Requirements for the piece that carries a belt's return wheel on a plotter axis:

- The rail is 20 mm square. A slot in its underside, 10 mm below the axis, takes M4 nuts. 27 mm of the underside is free from the rail's end.
- The idler turns on an upright M5 bolt, 16 mm beyond the rail's end at mid-adjustment. It is 20 mm across and 9 mm wide, centred on the height of the rail's axis, with a 1 mm shim below it.
- The bolt is tightened to 1.5 N m and must not sink in over the years.
- The belt pulls toward the rail with up to 50 N in all.
- It must allow at least 2 mm of adjustment each way to tension the belt.

Indoor use up to 40 °C. The yearly need is 600 pieces, with no tooling budget.

The belt pulls 13 mm above the middle of whatever lies under the rail, so this is a plate in bending. I print it flat and solid in PETG, 20 mm wide and 6 thick.

One long slot takes both M4 screws, 10 mm apart, and lets the bracket slide 2.5 mm either way. At the slot the plate keeps 15.5 mm of width: 50 x 13 = 650 N mm over 15.5 x 6² / 6 = 93 mm³ gives 7 MPa. It laps 23 mm under the rail, or 25.5 when slid fully in, which fits the 27.

At 1.5 N m the M5 bolt pulls with about 1,500 N. A 14 mm washer on each face spreads that to 12 MPa, low enough to limit creep. The upper washer sits on a 14 mm boss. The boss is 3.5 mm high, so that washer and shim bring the idler to the axis's height.

The nose is rounded at 4 mm.

The model, in FreeCAD:

```python
"""Idler bracket. Round the idler's axis, on the rail's centre line; it slides under the rail, which lies toward +x."""

import FreeCAD as App
import Part
from FreeCAD import Vector

M4_CLEAR = 4.5
M5_CLEAR = 5.3
BRACKET_T = 6
RAIL = 20
HALF = RAIL / 2
RAIL_SCREWS = (5.5, 15.5)  # from the rail's end
IDLER_OUT = 16
BRACKET_NOSE, BRACKET_LAP, BRACKET_CORNER, TENSION_TRAVEL = 11.5, 23, 4, 2.5
IDLER_W = 9
SHIM_T = 1
AXLE_WASHER_D = 14
AXLE_WASHER_T = 1
IDLER_SEAT = -IDLER_W / 2 - SHIM_T - AXLE_WASHER_T  # top of the idler bracket's boss, from the rail's axis

bottom = -HALF - BRACKET_T
bracket = Part.makeBox(BRACKET_NOSE + IDLER_OUT + BRACKET_LAP, RAIL, BRACKET_T, Vector(-BRACKET_NOSE, -HALF, bottom))
corners = [
    e for e in bracket.Edges
    if abs(e.CenterOfMass.x + BRACKET_NOSE) < 1e-4 and abs(abs(e.CenterOfMass.y) - HALF) < 1e-4
]
bracket = bracket.makeFillet(BRACKET_CORNER, corners)

# tensioning slot
r = M4_CLEAR / 2
x0 = IDLER_OUT + RAIL_SCREWS[0] - TENSION_TRAVEL
x1 = IDLER_OUT + RAIL_SCREWS[1] + TENSION_TRAVEL
slot = Part.Wire([
    Part.LineSegment(Vector(x0, -r, bottom), Vector(x1, -r, bottom)).toShape(),
    Part.Arc(Vector(x1, -r, bottom), Vector(x1 + r, 0, bottom), Vector(x1, r, bottom)).toShape(),
    Part.LineSegment(Vector(x1, r, bottom), Vector(x0, r, bottom)).toShape(),
    Part.Arc(Vector(x0, r, bottom), Vector(x0 - r, 0, bottom), Vector(x0, -r, bottom)).toShape(),
])
bracket = bracket.cut(Part.Face(slot).extrude(Vector(0, 0, BRACKET_T)))

# boss for the wide washer under the idler
boss = Part.makeCylinder(AXLE_WASHER_D / 2, HALF + IDLER_SEAT, Vector(0, 0, -HALF))
bracket = bracket.fuse(boss).removeSplitter()

# countersunk axle hole, 90 degrees
sink_r = M5_CLEAR / 2 + 0.3
bracket = bracket.cut(Part.makeCylinder(M5_CLEAR / 2, IDLER_SEAT - bottom, Vector(0, 0, bottom)))
bracket = bracket.cut(Part.makeCone(sink_r, 0, sink_r, Vector(0, 0, IDLER_SEAT), Vector(0, 0, -1)))

result = bracket
Part.show(result)
```
